- Inner frame of a servo: carries gears, motor, sensor and board. Datum: middle of the case's base, z up.
- Case below, top z 29: opening from x −30.6, y ±13.1, to a 28.4 ring round the motor and 5.8 rings at two screws. Case screws 2.5, ±29.2, ±11.7.
- Lid: pilots on a 62.8 × 27.8 edge; its 2.2 screws come down at (−9.5, −11.5), (3.8, 11.5) to z 28.5.
- Bushes: 3.2×1.6 at (10.8, 4.1), face z 39.7, and (8.8, −5), 38.5; 4×3.5 at (−0.2, −5.6), 35.3; 6×4 at (−5.9, 3.8), 30.1.
- Bearing 19 × 5: (−19.5, 0), from z 25.3.
- Motor 24.4: (18.2, 0), face z 36.8, boss 6.4, M2 at y ±7.5. Lid's room there: 27.3 across, to x 26.7.
- Sensor under the bearing: face z 18.2, neck 6, screws y ±8.6. Board: top z 4.1, screws (−8.5, ±8.9).
- 1.5 kN each at bearing and 6 mm bush; 70 °C; 30,000 yearly.

So many seats at different heights call for a moulding, and 1.5 kN on two of them calls for glass: PA6-GF30. The tool parts at the plate's underside, z 29. Afterwards the outer edge and every shaft seat are machined in one holding, since the edge is what aligns the lid's seats with these.

The plate is 1.3 mm thick. Under it a tray with a 3 mm floor drops into the case's opening with 0.15 mm of play and carries the forces between the seats. The bearing's cup, 21.8 across, stands out of the floor on both sides. Low ribs tie the bosses together, and a 2 mm web runs from the 4 mm bush's boss to the motor's hood.

The hood is 26.8 across with a 1.7 mm top, which takes the motor's screws and two of the bushes. A full circle would run past the lid's room, so I cut it off at x 25.2. Tapered posts hold the sensor and the board.

The model, in build123d:

```python
"""Gear deck."""

import math
from collections import namedtuple
from build123d import *

LENGTH = 65
WIDTH = 30
CORNER = 3
DRAFT = 0.75
LEAD_IN = 0.3
CASE_Z1 = 29
CASE_SCREW_X, CASE_SCREW_Y = 29.2, 11.7
CASE_SCREWS = [(i * CASE_SCREW_X, j * CASE_SCREW_Y) for i in (-1, 1) for j in (-1, 1)]
CASE_SCREW_HOLE = 2.75
TOP_SCREWS = [(-9.5, -11.5), (3.8, 11.5)]
TAPPING_L = 6
TAPPING_PILOT = 1.6
TAPPING_HOLE = 2.2
TOP_SCREW_L = 18
TOP_SCREW_Z = 46.5
TOP_SCREW_PILOT = 1.8
GASKET_CORD = 0.8
GASKET_INSET = 0.7
SEAM_INSET = GASKET_INSET + GASKET_CORD / 2  # the deck's edge and the middle case's lip, round which the gaskets are stretched
Mesh = namedtuple("Mesh", "module pinion teeth shift pinion_d wheel_d z0 z1")
MESHES = [
    Mesh(0.3, 14, 42, 0.3, 4.95, 13, 40.4, 41.9),
    Mesh(0.3, 14, 48, 0.25, 4.9, 14.7, 42.3, 44.1),
    Mesh(0.4, 10, 35, 0.4, 5, 14.45, 39.7, 41.9),
    Mesh(0.5, 10, 34, 0.4, 6.25, 17.6, 35.9, 39.3),
    Mesh(0.6, 12, 35, 0.3, 8.7, 21.85, 30.5, 35.5),
]
END_PLAY = 0.1
THRUST_Z0 = {1: MESHES[0].z0, 2: 39.2, 3: 35.4, 4: 30.2}  # each gear's lower thrust face
JOURNAL_D = {1: (2, 2), 2: (2, 2), 3: (2.5, 2.5), 4: (4, 3)}
Bush = namedtuple("Bush", "bore d length flange_d flange_h", defaults=(0, 0))
SMALL_BUSH = Bush(JOURNAL_D[3][0], 4, 3.5)
MAIN_BUSH = Bush(JOURNAL_D[4][0], 6, 4)
FLANGED_BUSH = Bush(JOURNAL_D[1][0], 3.2, 2.2, 4.4, 0.6)  # its flange is the gear's thrust face
DECK_BUSHES = {1: FLANGED_BUSH, 2: FLANGED_BUSH, 3: SMALL_BUSH, 4: MAIN_BUSH}


def centre_distance(mesh):
    return mesh.module * (mesh.pinion + mesh.teeth) / 2


def polar(origin, distance, angle):
    return origin[0] + distance * math.cos(math.radians(angle)), origin[1] + distance * math.sin(math.radians(angle))


OUTPUT = (-19.5, 0)
HEADING = {4: 15.5, 3: -58.5, 2: 4, 1: 77.5}
AXIS = {5: OUTPUT}
for n in (4, 3, 2, 1):
    AXIS[n] = polar(AXIS[n + 1], centre_distance(MESHES[n]), HEADING[n])
HEADING[0] = -math.degrees(math.asin(AXIS[1][1] / centre_distance(MESHES[0])))
MOTOR = AXIS[0] = polar(AXIS[1], centre_distance(MESHES[0]), HEADING[0])
Bearing = namedtuple("Bearing", "name bore d width ring_d z")
LOWER = Bearing("ball bearing 6800ZZ 10x19x5", 10, 19, 5, 12.9, 25.3)  # sunk in the deck, right under the wheel
NYLON_PRESS = 0.02
MOTOR_D = 24.4
MOTOR_Z = 36.8
MOTOR_BOSS_D = 6.4
MOTOR_SEAT_D = MOTOR_BOSS_D + 0.05
MOTOR_SCREW_Y = 7.5
MOTOR_SCREWS = [(MOTOR[0], side * MOTOR_SCREW_Y) for side in (-1, 1)]
POT_Z = 18.2
POT_PLATE = 0.8
POT_SCREW_Y = 8.6
POT_SCREWS = [(OUTPUT[0], side * POT_SCREW_Y) for side in (-1, 1)]
POT_NECK_D = 6
PILOT_LEAD_IN = 0.2
DECK_Z, TRAY_WALL, TRAY_PLAY = 30.3, 1.35, 0.15
TRAY_FLOOR = CASE_Z1  # level with the plate's underside, so that posts and webs that stand on it leave the seat on the middle case flat
TRAY_Z0 = TRAY_FLOOR - 3  # the floor carries the tooth forces from seat to seat: at stall, 100 MPa of tension at most in deck and cover
HOOD_D, HOOD_Z, HOOD_END, HOOD_END_DRAFT, HOOD_PLAY = 26.8, 38.5, 25.2, 3.5, 0.2
DECK_BOSS_D = {1: 5.4, 3: 8, 4: 10.2}
DECK_WEB_T, DECK_WEB_Z = 2, 34.5  # from gear 3's boss to the hood
SCREW_POST_D, SCREW_POST_Z = 4.4, 35
CUP_D, CUP_Z0, CUP_Z1, CUP_RELIEF_D, CUP_RELIEF_H = 21.8, 23.2, THRUST_Z0[4] - END_PLAY, 17, 0.3  # the lower bearing's seat
DECK_RIB_T, DECK_RIB_H, BOSS_FOOT, SEAT_FLOOR, POT_POST_D = 1.6, 0.9, 1, 1.2, 4.2
CASE_SIDE, CASE_END, CRADLE_WALL = 1.9, 1.9, 1.7
CRADLE_PLAY = 0.3  # filled with heat-conducting silicone
PORT_WALL = 1.5
CRADLE_R = MOTOR_D / 2 + CRADLE_PLAY
BOARD_T = 1
BOARD_Z = 3.1
BOARD_SCREWS, BOARD_POST_D = [(-8.5, side * 8.9) for side in (-1, 1)], 4.45
UP = (Align.CENTER, Align.CENTER, Align.MIN)


def post(places, d, z0, z1, draft=DRAFT, mode=Mode.ADD):
    """Round bosses or cores, d across at z0, that narrow toward z1 by the draft."""
    r0, r1 = d / 2, d / 2 - abs(z1 - z0) * math.tan(math.radians(draft))
    with Locations(*[(x, y, min(z0, z1)) for x, y in places]):
        if draft:
            Cone(*((r0, r1) if z1 > z0 else (r1, r0)), abs(z1 - z0), align=UP, mode=mode)
        else:
            Cylinder(r0, abs(z1 - z0), align=UP, mode=mode)


def bore(places, d, z0, z1, lead_in=0.0):
    """Plain holes from their mouth at z0 to z1."""
    post(places, d, z0, z1, 0, Mode.SUBTRACT)
    if lead_in:
        post(places, d + 2 * lead_in, z0, z0 + math.copysign(lead_in, z1 - z0), 45, Mode.SUBTRACT)


def case_outline(z, inset=0.0):
    with BuildSketch(Plane.XY.offset(z)) as outline:
        RectangleRounded(LENGTH - 2 * inset, WIDTH - 2 * inset, CORNER - inset)
    return outline.sketch


def bay_outline(z, inset=0.0):
    """The middle case's room for the electronics, between the cradle and two screw ports."""
    x0 = -LENGTH / 2 + CASE_END + inset
    with BuildSketch(Plane.XY.offset(z)) as bay:
        with Locations((x0, 0)):
            Rectangle(MOTOR[0] - x0, WIDTH - 2 * (CASE_SIDE + inset), align=(Align.MIN, Align.CENTER))
        with Locations(MOTOR):
            Circle(CRADLE_R + CRADLE_WALL + inset, mode=Mode.SUBTRACT)
        with Locations(*CASE_SCREWS[:2]):
            Circle(CASE_SCREW_HOLE / 2 + PORT_WALL + inset, mode=Mode.SUBTRACT)
        fillet(bay.vertices(), 1)
    return bay.sketch


def ribs(z, pairs, thickness):
    """Straight ribs from place to place."""
    with BuildSketch(Plane.XY.offset(z)) as plan:
        for a, b in pairs:
            with Locations(((a[0] + b[0]) / 2, (a[1] + b[1]) / 2)):
                Rectangle(math.dist(a, b), thickness, rotation=math.degrees(math.atan2(b[1] - a[1], b[0] - a[0])))
    return plan.sketch


def deck_bush_z(n):
    return THRUST_Z0[n] - END_PLAY - DECK_BUSHES[n].length


def deck_seat_z(n):
    """The face of the deck's boss under gear n."""
    return THRUST_Z0[n] - END_PLAY - DECK_BUSHES[n].flange_h


def deck_seats():
    """Place, diameter, mouth and end of each shaft's seat. Those in the hood go through."""
    gears = [(AXIS[n], bush.d, deck_seat_z(n), MOTOR_Z if bush.flange_h else deck_bush_z(n)) for n, bush in DECK_BUSHES.items()]
    return [*gears, (OUTPUT, LOWER.d - NYLON_PRESS, CUP_Z1, LOWER.z)]


def hood_end():
    """The plane in which the hood is cut off."""
    lean = math.radians(HOOD_END_DRAFT)
    return Plane((HOOD_END, 0, HOOD_Z), x_dir=(0, 1, 0), z_dir=(math.cos(lean), 0, math.sin(lean)))


with BuildPart() as deck:
    # Plate, with a tray that registers in the middle case
    extrude(case_outline(CASE_Z1, SEAM_INSET), DECK_Z - CASE_Z1)
    chamfer(deck.edges().group_by(Axis.Z)[-1], PILOT_LEAD_IN)
    extrude(bay_outline(CASE_Z1, TRAY_PLAY), TRAY_Z0 - CASE_Z1, taper=DRAFT)
    chamfer(deck.edges().group_by(Axis.Z)[0], LEAD_IN)
    extrude(bay_outline(TRAY_FLOOR, TRAY_PLAY + TRAY_WALL), DECK_Z - TRAY_FLOOR, mode=Mode.SUBTRACT)
    # Motor hood, open toward the end
    with BuildPart():
        post([MOTOR], HOOD_D, DECK_Z, HOOD_Z)
        split(bisect_by=hood_end(), keep=Keep.BOTTOM)
    # Bosses for the gears and the top screws
    post([AXIS[1]], DECK_BOSS_D[1], HOOD_Z, deck_seat_z(1))
    for n in (3, 4):
        post([AXIS[n]], DECK_BOSS_D[n], TRAY_FLOOR, deck_seat_z(n))
    post([AXIS[3]], DECK_BOSS_D[3] + 2 * BOSS_FOOT, TRAY_FLOOR, TRAY_FLOOR + BOSS_FOOT + 0.1, 45)
    post([AXIS[4]], DECK_BOSS_D[4], TRAY_Z0, deck_bush_z(4) - SEAT_FLOOR)
    post(TOP_SCREWS, SCREW_POST_D, TRAY_FLOOR, DECK_Z, 0)
    with BuildPart() as posts:
        post(TOP_SCREWS, SCREW_POST_D, DECK_Z, SCREW_POST_Z)
        chamfer(posts.edges().group_by(Axis.Z)[-1], LEAD_IN)
    # The lower bearing's cup stands out of the floor on both sides; posts for the potentiometer and the board hang under it
    post([OUTPUT], CUP_D, TRAY_FLOOR, CUP_Z1)
    post([OUTPUT], CUP_D, TRAY_FLOOR, CUP_Z0)
    post(POT_SCREWS, POT_POST_D, CUP_Z0, POT_Z)
    post(BOARD_SCREWS, BOARD_POST_D, TRAY_Z0, BOARD_Z + BOARD_T, 0.55)
    # Ribs tie the bosses of gears 3 and 4 to each other, to the rim and to the hood
    extrude(ribs(TRAY_FLOOR, [(AXIS[4], AXIS[3]), (AXIS[3], TOP_SCREWS[0]), (AXIS[4], TOP_SCREWS[1])], DECK_RIB_T), DECK_RIB_H)
    extrude(ribs(TRAY_FLOOR, [(AXIS[3], MOTOR)], DECK_WEB_T), DECK_WEB_Z - TRAY_FLOOR, taper=DRAFT)
    # The motor's room, seats and holes
    post([MOTOR], MOTOR_D + 2 * HOOD_PLAY, CASE_Z1 - 0.2, MOTOR_Z, mode=Mode.SUBTRACT)
    bore([MOTOR], MOTOR_SEAT_D, MOTOR_Z, HOOD_Z, LEAD_IN)
    bore(MOTOR_SCREWS, TAPPING_HOLE, MOTOR_Z, HOOD_Z)
    for at, d, mouth, end in deck_seats():
        bore([at], d, mouth, end, LEAD_IN)
    post([AXIS[3]], SMALL_BUSH.d, TRAY_Z0, deck_bush_z(3) - SEAT_FLOOR, mode=Mode.SUBTRACT)
    bore([OUTPUT], CUP_RELIEF_D, LOWER.z, LOWER.z - CUP_RELIEF_H)
    bore([OUTPUT], POT_NECK_D + 0.1, CUP_Z0, LOWER.z, LEAD_IN)
    bore(POT_SCREWS, TAPPING_PILOT, POT_Z, POT_Z - POT_PLATE + TAPPING_L + 0.6, 0.2)
    bore(BOARD_SCREWS, TAPPING_PILOT, BOARD_Z + BOARD_T, BOARD_Z + TAPPING_L + 0.6, 0.2)
    bore(TOP_SCREWS, TOP_SCREW_PILOT, SCREW_POST_Z, TOP_SCREW_Z - TOP_SCREW_L - 0.6, 0.2)
    bore(CASE_SCREWS, CASE_SCREW_HOLE, CASE_Z1, DECK_Z)

result = deck.part
```
